A travel motor sticks through a box-shaped guard on the side of a tracked machine's hull, and we need the piece that narrows the guard's outer end round it. Take the motor's axis as datum. The guard is a steel tube 300 x 200 outside with 8 walls, centred on the axis; 35 mm beyond its end is the motor's flange. For repair the motor is drawn inward through your piece. Its flange is a lozenge with corners at ±155 and ±100, rounded 30 and 80, and its body is 165 across. A 5 mm rubber diaphragm and 6 mm clamps close the rest from inside, held by four M8 x 20 bolts at ±112 and ±66. The motor's weight and torque go elsewhere. It works in mud and water, and we need 20 a year.

The piece must let the motor's flange through, yet leave enough face to clamp a diaphragm on. I cut it from 10 mm S355 plate and weld it across the tube's end, which leaves 25 of the 35 mm free. The opening follows the flange's lozenge with 2 mm of room all round. A plain rectangle for the same flange would cut away the corners, and those are where the four bolts need metal.

The bolts pass 6 of clamp and 5 of rubber, so 9 of their 20 mm reach the plate. I tap the four holes M8 right through, after welding. The outline is 316 x 216, 8 mm past the tube on every side, which gives a ledge for a fillet weld outside. Its corners are rounded 24, and the open edges are broken 0.4 mm.

CAD program (build123d, mm):

```python
"""Motor guard mouth."""

from collections import Counter
from functools import cache, wraps
from math import atan2, cos, degrees, radians, sin
from build123d import *

def polar(r, angle, centre=(0, 0)):
    return centre[0] + r * cos(radians(angle)), centre[1] + r * sin(radians(angle))


def heading(a, b):
    return degrees(atan2(b[1] - a[1], b[0] - a[0]))


def grid(xs, ys):
    return [(x, y) for x in xs for y in ys]


def pair(half, middle=0):
    return middle - half, middle + half


def rect(xs, ys, r=0):
    return [(xs[0], ys[0], r), (xs[1], ys[0], r), (xs[1], ys[1], r), (xs[0], ys[1], r)]


def mitre(a, b, c, by):
    """Corner b of the path a-b-c, with the path moved to its left."""
    turn = (heading(b, c) - heading(a, b) + 180) % 360 - 180
    return polar(by / cos(radians(turn / 2)), heading(a, b) + 90 + turn / 2, b), turn


def inset(corners, by):
    """An anticlockwise outline moved inward."""
    return [mitre(corners[k - 1], b, corners[(k + 1) % len(corners)], by)[0] for k, b in enumerate(corners)]


S355 = "structural steel S355"
DARK = "#383534 paint"
EDGE_BREAK = 0.4  # at 45 degrees, on plates and tubes whose cut edges a hand meets
MOTOR_GUARD = (300, 200, 8)
MOUTH_T = 10
DIAPHRAGM_BOLTS = grid(pair(112), pair(66))
PIECES = {}


def listed(entry):
    def enter(make):
        PIECES[make.__name__[5:].replace("_", " ").capitalize()] = entry(make.__name__[5:])
        return cache(make)
    return enter


def made(material, finish, **more):
    """Enters a piece in the parts list as made in the shop."""
    return listed(lambda folder: {"folder": folder, "material": material, "finish": finish, **more})


def outline(corners):
    """A closed sketch; a corner (x, y, r) is rounded."""
    points = [c[:2] for c in corners]
    clockwise = sum((b[0] - a[0]) * (b[1] + a[1]) for a, b in zip(points, points[1:] + points[:1])) > 0
    with BuildSketch() as sketch:
        Polygon(*(points[::-1] if clockwise else points), align=None)
        for x, y, r in (c for c in corners if c[2:] and c[2]):
            fillet(sketch.vertices().sort_by_distance((x, y, 0))[0], r)
    return sketch.sketch


def plate(t, corners, plane=Plane.XY, mode=Mode.ADD):
    """Extrudes an outline to thickness t, half to each side of the plane."""
    extrude(plane.offset(-t / 2) * outline(corners), t, dir=plane.z_dir, mode=mode)


def window(corners, plane=Plane.XY, through=200):
    plate(through, corners, plane, Mode.SUBTRACT)


def holes(d, points=((0, 0),), face=Plane.XY, depth=None):
    with Locations(face), Locations(*points):
        Hole(d / 2, depth)


def cut_faces(part, t):
    """The faces round the outline, slots and windows of a flat or folded plate: strips as wide as its thickness t. Without t, the ends of a tube along z."""
    if not t:
        return part.faces().filter_by(Plane.XY)
    return [face for face in part.faces() if abs(2 * (face.area / t + t) - sum(edge.length for edge in face.edges())) < 0.01]


def cut_edges(part, t):
    """Where the cut faces meet the stock's own sides."""
    shared = Counter(edge for face in cut_faces(part, t) for edge in face.edges())
    return [edge for edge, faces in shared.items() if faces == 1]


def edges_broken(t=None, open_holes=False):
    """Gives a plate of thickness t, or a sawn tube, its last feature: a chamfer on the cut edges, and on holes that stay open. The piece as cut is kept as its blank."""
    def finish(blank):
        @wraps(blank)
        def make():
            as_cut = blank()
            with BuildPart() as p:
                add(as_cut)
                chamfer(cut_edges(p.part, t) + [edge for edge in p.edges() if open_holes and edge.is_closed], EDGE_BREAK)
            return p.part
        make.blank = blank
        return make
    return finish


def motor_flange(room=0):
    corners = inset([(-155, 0), (0, -100), (155, 0), (0, 100)], -room)
    return [(*corner, r + room) for corner, r in zip(corners, (30, 80, 30, 80))]


@made(S355, DARK)
@edges_broken(MOUTH_T)
def make_motor_guard_mouth():
    w, h, wall = MOTOR_GUARD
    with BuildPart() as p:
        plate(MOUTH_T, rect(pair(w / 2 + wall), pair(h / 2 + wall), 3 * wall))
        window(motor_flange(room=2))
        holes(8, DIAPHRAGM_BOLTS)
    return p.part


result = make_motor_guard_mouth()
```
